A removable door in the side of a field robot; behind it are fuses and drive electrics that slide out for repair.

- Datum: centre of the opening, which is 266 mm wide and 202 mm high, in a flat wall of thin sheet.
- Four M5 threads stand in the welded frame behind the wall: at 150 mm left and right, 62 mm below and 88 mm above the datum.
- Openings for suspension bolts begin 184 mm left and right of the datum, and must stay free.
- It must shed splashes and thrown mud. It need not be watertight.
- Opened a few times a year with a hexagon key, often in the field.
- 20 a year.

The frame's threads lie outside the opening, so a plain plate that overlaps the wall needs neither hinge nor recess. I cut it from 1.5 mm DC01 by laser and coat it.

It measures 330 x 218 mm. At the sides it reaches 15 mm past the screws, which overlaps the opening by 32 mm and still stops 19 mm short of the bolt openings. Above and below it overlaps by 8 mm, enough to shed splashes. The screws clamp door and wall together against the posts.

The four holes are 6.5 mm for M5, because the threads sit in a weldment and may be slightly off. Corners have a 6 mm radius, so they do not catch a sleeve. There is no gasket: a hose aimed at the edge would get water in, and I accept that for a door that only has to stop splashes.

The part in build123d (millimetres):

```python
"""Service door. Behind it lie the fuses and the drive electrics, which slide out on their plate.

X runs along the wall and Y up from the ground, so the centre of the opening is at (0, 284). Z points out of the wall.
"""

from build123d import *

TUBE = 30
FRAME_Z0 = 144
FRAME_Z1 = 450
BAY_Y = 150
MID_Z = (FRAME_Z0 + FRAME_Z1) / 2
WALL_T = 1.5
DOOR_Z = (183, 385)
DOOR_LAP = 8
DOOR_SCREW_Z = 75
WIDE = {5: 6.5, 6: 8}
CUT = Mode.SUBTRACT
SIDES = (-1, 1)


def corners(x, y):
    return [(i * x, j * y) for i in SIDES for j in SIDES]


def outline(points):
    """A sketch through points; a third number rounds that corner."""
    with BuildSketch() as sketch:
        with BuildLine():
            Polyline(*[p[:2] for p in points], close=True)
        make_face()
        for x, y, r in (p for p in points if len(p) > 2 and p[2]):
            fillet(sketch.vertices().sort_by_distance((x, y, 0))[0], r)
    return sketch.sketch


def raise_sketch(sketch, span, plane=Plane.XY, mode=Mode.ADD):
    extrude(plane.offset(span[0]) * sketch, amount=span[1] - span[0], dir=plane.z_dir, mode=mode)


def slab(points, span, plane=Plane.XY, mode=Mode.ADD):
    raise_sketch(outline(points), span, plane, mode)


def block(x, y, z, r=0, plane=Plane.XY, mode=Mode.ADD):
    slab([(x[0], y[0], r), (x[1], y[0], r), (x[1], y[1], r), (x[0], y[1], r)], z, plane, mode)


def rounds(d, span, spots=((0, 0),), plane=Plane.XY, mode=Mode.ADD):
    with BuildSketch() as sketch:
        with Locations(*spots):
            Circle(d / 2)
    raise_sketch(sketch.sketch, span, plane, mode)


def holes(d, span, spots=((0, 0),), plane=Plane.XY):
    rounds(d, span, spots, plane, CUT)


DOOR_SCREWS = [(y, MID_Z + z) for y, z in corners(BAY_Y, DOOR_SCREW_Z)]

with BuildPart() as door:
    block((-BAY_Y - TUBE / 2, BAY_Y + TUBE / 2), (DOOR_Z[0] - DOOR_LAP, DOOR_Z[1] + DOOR_LAP), (0, WALL_T), 6)
    holes(WIDE[5], (0, WALL_T), DOOR_SCREWS)

result = door.part
```
